- Closes a quadcopter's body from above, over eight arm clamps and two leg braces, and carries the autopilot and radio deck.
- Datum: plate centre, x across, y to the tail; M3 screws.
- Clamp caps on the four diagonals: screws 21 mm either side of the arm line, at radii 57 and 96.
- Leg braces: y = 0, x = ±65, ±75, ±85. Each pulls or pushes with up to 1,870 N in the plate's plane in a hard landing.
- Deck posts at (±53, ±53).
- Autopilot dampers at (±29, ±31): 6.5 mm neck, groove for a 3 mm sheet.
- A hex key must reach screws below: 15 mm either side of each arm line at the same radii, (±33, ±20) and (±31, −69).
- Leads come up at the centre and near (0, −53).
- 12 a year; carbon fibre can't be cut in the workshop.

The dampers' groove asks for 3 mm, so I check that thickness against the landing. Three M3 screws at a brace give 1,870/(3 × 3 × 3) = 69 MPa of bearing pressure, which I accept in phenolic laminate. It is routed from sheet, so a dozen need no tooling.

The outline follows the fixings: four corners reach out over the arm clamps, and a tongue on each side runs to x = 91 over the brace screws. Between them the edge steps in to x = 76, where nothing is fixed.

The key holes are 3.4 mm like the screw holes. That passes a 2.5 mm key but not a screw head. A 30 × 50 mm window and a 24 × 12 mm slot let the leads up to the autopilot, and a third window lies toward the tail.

The part in CadQuery (millimetres):

```python
"""Top plate."""

import math
import cadquery as cq

M3_CLEAR = 3.4


def four(x, y, about=(0, 0)):
    """The corners of a rectangle of holes."""
    return [(about[0] + i * x, about[1] + j * y) for j in (-1, 1) for i in (-1, 1)]


def both(points):
    """Points of the +x side with their mirror images."""
    return [*points, *((-x, y) for x, y in reversed(points))]


def turned(x, y, angle):
    c, s = math.cos(math.radians(angle)), math.sin(math.radians(angle))
    return x * c - y * s, x * s + y * c


PLATE = 2
TOP_PLATE = 3
ARM_ANGLES = (-45, 45, 135, 225)
CLAMP_AT = (57, 96)
CLAMP_BOLT = 15
CAP_BOLT = 21
LEG_X = 75
BRACE_SCREWS = [(-10, 0), (0, 0), (10, 0)]
OUTLINE_R = 4
WINDOW_CORNER = 4
TOP_OUTLINE = [(40, -76), (54, -90), (90, -54), (76, -40), (76, -24), (91, -10), (91, 10), (76, 24), (76, 40), (90, 54), (54, 90), (40, 76)]
DECK_POSTS = four(53, 53)
CABLE_SLOT = (0, -53, 24, 12)
TRAY_SCREWS = four(33, 20)
LUG_SCREWS = both([(31, -69)])
DAMPERS = four(29, 31)
DAMPER_NECK = 6.5
CLAMP_SCREWS = [turned(r, side * CLAMP_BOLT, a) for a in ARM_ANGLES for r in CLAMP_AT for side in (-1, 1)]
CAP_SCREWS = [turned(r, side * CAP_BOLT, a) for a in ARM_ANGLES for r in CLAMP_AT for side in (-1, 1)]
BRACE_TOPS = [turned(LEG_X + x, y, a) for a in (0, 180) for x, y in BRACE_SCREWS]


def plate(outline, windows, holes, thickness=PLATE, corner=WINDOW_CORNER, bores=()):
    """A routed plate with screw holes; a window is x, y, width, length, and bores are further holes, a diameter and its places."""
    part = cq.Workplane("XY").polyline(both(outline)).close().extrude(thickness).edges("|Z").fillet(OUTLINE_R)
    for x, y, w, l in windows:
        window = (
            cq.Workplane("XY")
            .center(x, y)
            .rect(w, l)
            .extrude(thickness)
            .edges("|Z")
            .fillet(min(corner, min(w, l) / 2 - 0.3))
        )
        part = part.cut(window)
    for d, places in ((M3_CLEAR, holes), *bores):
        if places:
            part = part.cut(cq.Workplane("XY").pushPoints(places).circle(d / 2).extrude(thickness))
    return part


windows = [(0, 0, 30, 50), CABLE_SLOT, (0, 57, 36, 20)]
key_holes = CLAMP_SCREWS + TRAY_SCREWS + LUG_SCREWS

result = plate(TOP_OUTLINE, windows, CAP_SCREWS + BRACE_TOPS + DECK_POSTS + key_holes, TOP_PLATE, bores=[(DAMPER_NECK, DAMPERS)])
```
